A spring-loaded lever slackens a sanding belt. This part joins its shaft, spring and handle. Heights are from the fixed carrier's face; angles are anticlockwise, seen from the hub's side.

- Shaft: 12 mm, ending at height 63.5, with a flat 5 mm from its axis, centred at height 54, 200 degrees.
- The carrier's sleeve round it is 21 mm across and 36 mm high.
- Spring round the sleeve: 30.3 mm outside, up to height 27.6. Its 2.3 mm leg stands parallel to the shaft at radius 14.9, 349 degrees, and ends at height 45.4. The spring is wound on by 120 degrees during fitting.
- A carrier peg, 4 mm wide and 4.5 mm high, lies at radius 23.2, with the centres of its round ends at 129 and 145 degrees. It must stop the hub at +60 and -35 degrees.
- An M8 handle stud at 49 degrees.
- Spring torque up to 1.1 Nm; a 40 N pull, 84 mm out, against the stop.
- 20,000 a year.

One bell-shaped casting can cover the spring, grip the shaft and carry the stop. I use die-cast aluminium A380, then ream the bore and tap two threads. It sits 0.5 mm off the carrier so that it turns freely.

The bore holds the shaft over 27 mm, and an M6 set screw bears on the flat. The barrel's wall is about 3 mm. Its end tapers at 19 degrees, and the M8 thread stands square to that cone.

The peg runs in an arc groove 4.6 mm wide and 5.2 mm deep, whose ends give the two stops. A hard pull puts (3.36 - 1.09) / 0.0232 = 98 N on the peg.

The spring's leg enters a socket 10 mm deep through a small funnel, and stands 9 mm deep in it. For winding on, the hub is lifted 4 mm to clear the peg; 5 mm of the leg is then still held.

The part in CadQuery (millimetres):

```python
"""Hub. z = 0 is its open end, 0.5 mm above the carrier's face; z points away from the carrier."""

import math
import cadquery as cq

ARM_ANGLE = 39
FLANGE_D = 55
SLEEVE_L = 36
PIVOT_D = 12
HUB_L = 63.5
BARREL_R = 20
BARREL_L = 41.5
CONE = 19
HANDLE_ANGLE = 49
HANDLE_Z = 53
SET_ANGLE = 200
SET_Z = 53.5
PULL, SLACK, PEG_R, PEG_D, PEG_ARC = 60, 35, 23.2, 4, 16  # the handle's swing each way from the taut belt
COIL_R = 14
COIL_TURNS = 9.25
LEG_R = 5
SPRING_ANGLE = 200
SPRING_SOCKET = 10  # it holds the spring's leg while the hub is wound on over the peg
HUB_FLOOR = SLEEVE_L - 0.2


def lean(length, angle):
    return length * math.tan(math.radians(angle))


def about_z(body, angle):
    return body.rotate((0, 0, 0), (0, 0, 1), angle)


def turned(*profile):
    """The solid that a half section of (radius, z) sweeps about Z."""
    return cq.Workplane("XZ").polyline(profile).close().revolve(360, (0, 0, 0), (0, 1, 0))


def boss(angle, width, z):
    """A boss across the room, widening upwards from z."""
    height, draft = 20, 2
    grow = 2 * lean(height, draft)
    top = cq.Plane(origin=(14, 0, z + height), xDir=(1, 0, 0), normal=(0, 0, -1))
    return about_z(cq.Workplane(top).rect(12 + grow, width + grow).extrude(height, taper=draft), angle)


def groove(start, size):
    """An arc-shaped groove with round ends, drafted walls and a rounded floor."""
    depth, half = 5.2, (PEG_D + 0.6) / 2
    tip = half - lean(depth, 3)
    run = (
        cq.Workplane("XZ")
        .polyline([(PEG_R - half, 0), (PEG_R + half, 0), (PEG_R + tip, depth), (PEG_R - tip, depth)])
        .close()
        .revolve(size, (0, 0, 0), (0, 1, 0))
    )
    end = cq.Workplane(obj=cq.Solid.makeCone(half, tip, depth, cq.Vector(PEG_R, 0, 0), cq.Vector(0, 0, 1), 180))
    body = run.union(end.rotate((PEG_R, 0, 0), (PEG_R, 0, 1), 180)).union(about_z(end, size))
    return about_z(body.faces(">Z").edges().fillet(0.6), start)


r, nose, floor, peg = FLANGE_D / 2, BARREL_R - lean(HUB_L - BARREL_L, CONE), HUB_FLOOR, 90 + ARM_ANGLE
swing = PULL + SLACK + PEG_ARC - 1
leg_turn = SPRING_ANGLE + 360 * COIL_TURNS + ARM_ANGLE
leg_angle = leg_turn + math.degrees(math.atan2(LEG_R, COIL_R))

room = turned((0, 0), (18, 0), (17, BARREL_L), (12.5, HUB_L - 9), (10, HUB_L - 9), (9.3, floor), (0, floor))
# bosses for the handle, the set screw and the spring's leg
for angle, width, z in ((HANDLE_ANGLE, 11, HANDLE_Z - 8.5), (SET_ANGLE, 9, SET_Z - 5), (leg_angle, 7.5, floor)):
    room = room.cut(boss(angle, width, z))

hub = turned((0, 0), (r, 0), (r - 0.3, 7.5), (BARREL_R + 0.9, 7.5), (BARREL_R, BARREL_L), (nose, HUB_L), (0, HUB_L))
hub = hub.edges("%CIRCLE").edges(cq.selectors.RadiusNthSelector(2)).fillet(4)  # flange to barrel
hub = hub.edges("%CIRCLE").edges(cq.selectors.RadiusNthSelector(-2)).fillet(1.2)  # flange rim
hub = hub.faces(">Z").edges().fillet(1.2)
hub = hub.cut(room)

# a funnel leads the spring's leg into its hole
funnel = turned((0, 0), (2.4, 0), (1.6, 1.5), (1.25, SPRING_SOCKET), (0, SPRING_SOCKET))
hub = hub.cut(about_z(funnel.translate((COIL_R, LEG_R, floor)), leg_turn))

# the carrier's peg runs in the first groove
hub = hub.cut(groove(peg - PULL + 0.5, swing))
hub = hub.cut(groove(peg - PULL + swing + 24, 312 - swing))

# pivot bore
hub = hub.cut(cq.Workplane("XY").circle(PIVOT_D / 2).extrude(HUB_L + 1))

# M8 hole for the handle, square to the cone
lean_back = math.radians(CONE)
handle_seat = cq.Plane(
    origin=(BARREL_R - lean(HANDLE_Z - BARREL_L, CONE), 0, HANDLE_Z),
    xDir=(0, 1, 0),
    normal=(math.cos(lean_back), 0, math.sin(lean_back)),
)
handle_hole = cq.Workplane(handle_seat).workplane(offset=1).circle(8 / 2).extrude(-(15 + 1))
hub = hub.cut(about_z(handle_hole, HANDLE_ANGLE))

# M6 hole for the set screw
set_hole = cq.Workplane("YZ", origin=(16 + 1, 0, SET_Z)).circle(6 / 2).extrude(-(14 + 1))
hub = hub.cut(about_z(set_hole, SET_ANGLE))

result = hub
```
